- Connects a turret's disc to its spindle. The disc carries twelve vacuum nozzles on a 200 mm circle and must run true.
- Datum: the spindle's shoulder, z up along its axis.
- Spindle: shoulder 23.5 across, then a seat of 19.98, 15 long. Two flats, 90° apart, lie 9 from the axis between z 3 and 11.
- Disc: underside at z 15, 12 thick, bore 26. Four M4 screws on a 26 mm square come down through it and reach 8 mm further.
- A manifold fills the top 4 mm of the disc's bore.
- Room: a fixed sleeve 40 across ends 3 below the shoulder; openings in the disc begin at a radius of 38.
- Motion: 30° steps in 0.1 s, over 5,000 an hour. Torque up to 9 N m.
- 60 a year, indoors.

Any tilt in this joint grows at the nozzles: their circle is 200 mm across and the hub's face 48, so an error over the face is about four times larger there. For that reason bore, shoulder and spigot are turned in one chucking. The material is 6061, which adds little inertia so near the axis.

The 20 mm bore slides on the spindle with 0.02 mm of play, and a 25.98 mm spigot centres the disc. The spigot is 4 mm high and so stays clear of the manifold above it.

The body is 48 mm across and 15 mm high, which fills the space from shoulder to disc. The disc's screws sit 18.4 mm from the axis, with 3.6 mm of metal outside their threads. There 9 N m makes 490 N, or 122 N a screw, which friction under a tightened M4 carries.

Two M5 set screws press on the spindle's flats, so the hub cannot creep round under the repeated steps.

The model, in FreeCAD:

```python
"""Turret hub. The spindle's shoulder, the brief's datum, lies at z = 173."""

import FreeCAD as App
import Part
from FreeCAD import Vector

UP = Vector(0, 0, 1)
BACK = Vector(0, 1, 0)
RIGHT = Vector(1, 0, 0)
BEARINGS = {688: (8, 16, 5, 10.6), 6003: (17, 35, 10, 22.8), 6804: (20, 32, 7, 23.8)}  # bore, outside, width, inner ring


def grid(xs, ys, z):
    """Every point of the given coordinates."""
    return [Vector(x, y, z) for x in xs for y in ys]


def span(width, middle=0):
    return middle - width / 2, middle + width / 2


DISC_Z = (188, 200)
DISC_BORE = 26
HUB_Z = 173
SPINDLE_D = BEARINGS[6804][0]
HUB_SCREWS = (RIGHT, BACK)  # the ways the set screws' heads face
DISC_SCREWS = grid(span(26), span(26), DISC_Z[1] + 5)  # where the M4x25 cap screws' heads bear


def bore(d, way, length, start):
    return Part.makeCylinder(d / 2, length, start, way)


def turned(*profile):
    """A closed profile of (diameter, z), revolved about z."""
    points = [Vector(d / 2, 0, z) for d, z in profile]
    half = Part.Face(Part.makePolygon(points + points[:1]))
    return half.revolve(Vector(0, 0, 0), UP, 360)


hub = turned((SPINDLE_D, HUB_Z), (46, HUB_Z), (48, HUB_Z + 1), (48, DISC_Z[0]), (DISC_BORE - 0.02, DISC_Z[0]), (DISC_BORE - 0.02, DISC_Z[0] + 4), (SPINDLE_D, DISC_Z[0] + 4))
for way in HUB_SCREWS:
    hub = hub.cut(bore(5, way, 25, Vector(0, 0, HUB_Z + 7)))

# Tapped right through, 10 past the screws' tips
for seat in DISC_SCREWS:
    hub = hub.cut(bore(4, -UP, 25 + 10, seat))

result = hub.removeSplitter()
Part.show(result)
```
